- A planet gear for a small two-stage gearhead; three run in each stage.
- Meshes with a 13-tooth sun (profile shift 0.35) and a 44-tooth ring (shift 0.2), both module 0.4 and 20°.
- Turns greased on a fixed, hardened 2 mm m6 pin, 5.8 mm from the gearhead's axis.
- From the pin's free end, the carrier's face is at 3.6 mm.
- Worst load: 40 N on the pin when the output is knocked, 20 N at each mesh. Rated load is 10 N.
- Speed on the pin: up to 4,000 rpm, both ways.
- Lost motion at the output matters, so tooth play must be small.
- 18,000 a year.

The ring and the 5.8 mm orbit decide the teeth: 44 − 2 × 5.8 / 0.4 = 15. With the ring's own shift of 0.2 the two mesh at that distance. Each tooth is cut 0.025 mm thin, enough to run without adding much lost motion.

At 3.5 mm wide the gear fills the pin up to 0.1 mm from the carrier. Even the knock presses the bore with only 40 / (2 × 3.2) = 6 MPa, so the gear can run straight on its greased pin and needs no bush.

I turn the blank from 16MnCr5, ream the bore to 2.03 mm, and hob the teeth on that bore so they run true to it. Then it is case-hardened for wear. The bore is too small for the shop's grinding wheels, so it stays as reamed; a thin case moves it by about 0.002 mm, a tenth of its least play. Between bore and tooth roots 1.56 mm of steel remains. The tips are chamfered 0.15 mm at both ends.

The model, in CadQuery:

```python
"""Planet."""

import math
import cadquery as cq

SLIP = 0.04  # the tooth outline is drawn so much larger in diameter than the blank, which sets the tips
MODULE, PRESSURE_ANGLE, BACKLASH = 0.4, 20, 0.025
PLANET_TEETH = 15
PLANET_SHIFT = 0.2
PLANET_TIP_D = 6.95
PLANET_W, PLANET_BORE = 3.5, 2.03  # reamed; hardening moves so small a bore by 0.002, a tenth of its least play
TOOTH_CHAMFER = 0.15


def polar(radius, degrees):
    return radius * math.cos(math.radians(degrees)), radius * math.sin(math.radians(degrees))


def flank(teeth, shift, thinned, inner_d, outer_d, steps=3):
    """One involute flank of a tooth that points along x: (radius, degrees) from inner_d to outer_d."""
    angle = math.radians(PRESSURE_ANGLE)
    base = MODULE * teeth / 2 * math.cos(angle)
    half = (math.pi / 2 + 2 * shift * math.tan(angle) - thinned / MODULE) / teeth + math.tan(angle) - angle
    first, last = (math.sqrt(max((d / 2 / base) ** 2 - 1, 0)) for d in (inner_d, outer_d))
    rolls = [first + (last - first) * k / (steps - 1) for k in range(steps)]
    return [(base * math.hypot(1, t), math.degrees(half - t + math.atan(t))) for t in rolls]


def root_d(teeth, shift):
    return MODULE * (teeth - 2.5 + 2 * shift)


def tooth_outline(teeth, shift, thinned, inner_d, outer_d):
    """Involute teeth between two circles, the first along x."""
    side = flank(teeth, shift, thinned, inner_d, outer_d)
    (foot_r, foot), (mid_r, mid), (tip_r, tip) = side
    pitch = 360 / teeth
    outline = cq.Workplane("XY").moveTo(*polar(inner_d / 2, -foot))
    for at in (k * pitch for k in range(teeth)):
        outline = (
            outline.lineTo(*polar(foot_r, at - foot))
            .threePointArc(polar(mid_r, at - mid), polar(tip_r, at - tip))
            .threePointArc(polar(tip_r, at), polar(tip_r, at + tip))
            .threePointArc(polar(mid_r, at + mid), polar(foot_r, at + foot))
            .lineTo(*polar(inner_d / 2, at + foot))
            .threePointArc(polar(inner_d / 2, at + pitch / 2), polar(inner_d / 2, at + pitch - foot))
        )
    return outline.close()


blank = (
    cq.Workplane("XY")
    .circle(PLANET_TIP_D / 2)
    .circle(PLANET_BORE / 2)
    .extrude(PLANET_W)
    .edges("%CIRCLE")
    .chamfer(TOOTH_CHAMFER)
)
teeth = tooth_outline(
    PLANET_TEETH, PLANET_SHIFT, BACKLASH, root_d(PLANET_TEETH, PLANET_SHIFT), PLANET_TIP_D + SLIP
).extrude(PLANET_W)

result = blank.intersect(teeth)
```
